- Holds a row of air bellows to the cloth back of a glove's finger, where two bellows ends meet and at both ends of the row.
- Datum: the bellows axis, midway between the two ends. The cloth, 2 mm thick, lies flat 12 mm below.
- The joint to be held: two 10.8 mm beads with a flange between, 2.6 mm long together. On each side is a 9.6 mm neck with a 0.6 mm wall on an 8.7 mm stub; the wall must be squeezed to 0.45 mm.
- A tongue under the flange, 8.4 mm wide and 1 mm thick, reaches 8.4 mm below the axis and must not turn.
- The first crests, 19 mm across, leave 9.8 mm free between them and hang to 2.5 mm above the cloth.
- A removable cover closes the upper half and pulls up with an estimated 41 N.
- One-sided thrust along the axis: up to 18 N.
- The cloth is finished in the sewing room before any air part is fitted.
- 1,900,000 a year.

Because sewing comes first, the part is an open saddle: it goes onto flat cloth empty, and the bellows are laid in later. At 1.9 million a year it is injection-moulded in ABS, parted through its middle, with one core for the seat, the pocket and the needle holes.

The 18 N thrust acts 12 mm above the cloth and tries to tip the saddle with 0.22 N m. A sole 13.5 mm long and 1.4 mm thick therefore runs out under the crests, 1.1 mm clear of them at rest. Four 1.5 mm holes take a bar tack at each end, 9.6 mm apart, so a tack sees about 23 N.

The seat has an 11 mm groove for the beads and a narrow rib of 9.6 mm bore on each side, which leaves 0.45 mm over the stub. A pocket below takes the tongue. The cheeks are 13 mm wide over an 11.6 mm waist, and the ledge between them holds the cover's hooks.

CAD program (CadQuery, mm):

```python
"""Collar. An open saddle. It is tacked to the flat fabric through the holes of its sole, before the bellows is laid in."""

import math

import cadquery as cq

DRAFT = 0.75
NECK_R = 4.8
GROOVE_R, GROOVE_L, CLAMP_L, CLAMP_H = 5.5, 3, 0.3, 0.3  # the beads lie in the collar's groove, behind its two clamping ribs, which are narrow to spare the lid's hooks
COLLAR_L = 7.5
CHEEK_W = 13
WAIST_W = 11.6
FOOT_W = 16
FOOT_H = 4.5
LEDGE_Z = -4.2
SOLE_W, SOLE_L, SOLE_T, TACK_X, TACK_Y, NEEDLE_HOLE = 10.5, 13.5, 1.4, 3, 4.8, 1.5  # a bar tack before and one behind each collar
AXIS_H = 12  # bellows axis above the fabric


def inset(length):
    """How far the draft draws a wall in over a length"""
    return length * math.tan(math.radians(DRAFT))


def neck_seat():
    """Through collar and lid: the groove for two beads, a clamping rib on each side, and room for the necks to tilt"""
    half = [(GROOVE_R, GROOVE_L / 2 - 0.1), (NECK_R, GROOVE_L / 2), (NECK_R, GROOVE_L / 2 + CLAMP_L), (NECK_R + CLAMP_H, GROOVE_L / 2 + CLAMP_L + CLAMP_H), (NECK_R + 0.4, COLLAR_L / 2)]
    points = [(0, -COLLAR_L / 2), *((r, -y) for r, y in half[::-1]), *half, (0, COLLAR_L / 2)]
    return cq.Workplane("XY").polyline(points).close().revolve(360, (0, 0), (0, 1))


TACKS = [(x, y) for x in (-TACK_X, TACK_X) for y in (-TACK_Y, TACK_Y)]


def collar_pocket():
    """Cores out the saddle under the groove"""
    depth = AXIS_H - SOLE_T
    width, length, d = 2 * NECK_R - 0.6, GROOVE_L - 0.2, inset(depth)
    mouth = cq.Sketch().rect(width, length).vertices().fillet(0.5).reset()
    floor = cq.Sketch().rect(width - 2 * d, length - 2 * d).vertices().fillet(0.5 - d).reset()
    return cq.Workplane("XY").placeSketch(mouth, floor.moved(cq.Location(cq.Vector(0, 0, -depth)))).loft()


top = FOOT_H - AXIS_H


def saddle_section(y, d):
    """The saddle's section square to the bellows at y, drawn in by d"""
    cheek, waist, foot = CHEEK_W / 2 - d, WAIST_W / 2 - d, FOOT_W / 2 - d
    ledge, instep, bottom = LEDGE_Z + d, top - d, d - AXIS_H
    r = 0.6 - d
    return (
        cq.Workplane("XZ", origin=(0, y, 0))
        .moveTo(-cheek, -d)
        .lineTo(cheek, -d)
        .lineTo(cheek, ledge)
        .lineTo(waist, ledge)
        .lineTo(waist, instep)
        .lineTo(foot - r, instep)
        .tangentArcPoint((r, -r))
        .lineTo(foot, bottom + r)
        .tangentArcPoint((-r, -r))
        .lineTo(r - foot, bottom)
        .tangentArcPoint((-r, r))
        .lineTo(-foot, instep - r)
        .tangentArcPoint((r, r))
        .lineTo(-waist, instep)
        .lineTo(-waist, ledge)
        .lineTo(-cheek, ledge)
        .close()
        .val()
    )


def sole_section(y, d):
    """The sole's section square to the bellows at y, drawn in by d"""
    x, low, high = SOLE_W / 2 - d, d - AXIS_H, SOLE_T - AXIS_H - d
    return cq.Workplane("XZ", origin=(0, y, 0)).polyline([(x, high), (x, low), (-x, low), (-x, high)]).close().val()


def drafted(section, length):
    """A body from the section at y = 0 to its drawn-in end at y = length"""
    return cq.Workplane(obj=cq.Solid.makeLoft([section(0, 0), section(length, inset(abs(length)))]))


collar = cq.Workplane("XY")
for side in (1, -1):
    collar = collar.union(drafted(saddle_section, side * COLLAR_L / 2))
    collar = collar.union(drafted(sole_section, side * SOLE_L / 2))
collar = collar.edges("|Z and (<Y or >Y)").fillet(1.2)

needle_holes = cq.Workplane("XY", origin=(0, 0, -AXIS_H)).pushPoints(TACKS).circle(NEEDLE_HOLE / 2).extrude(SOLE_T)
collar = collar.cut(needle_holes).cut(neck_seat()).cut(collar_pocket())

result = collar
```
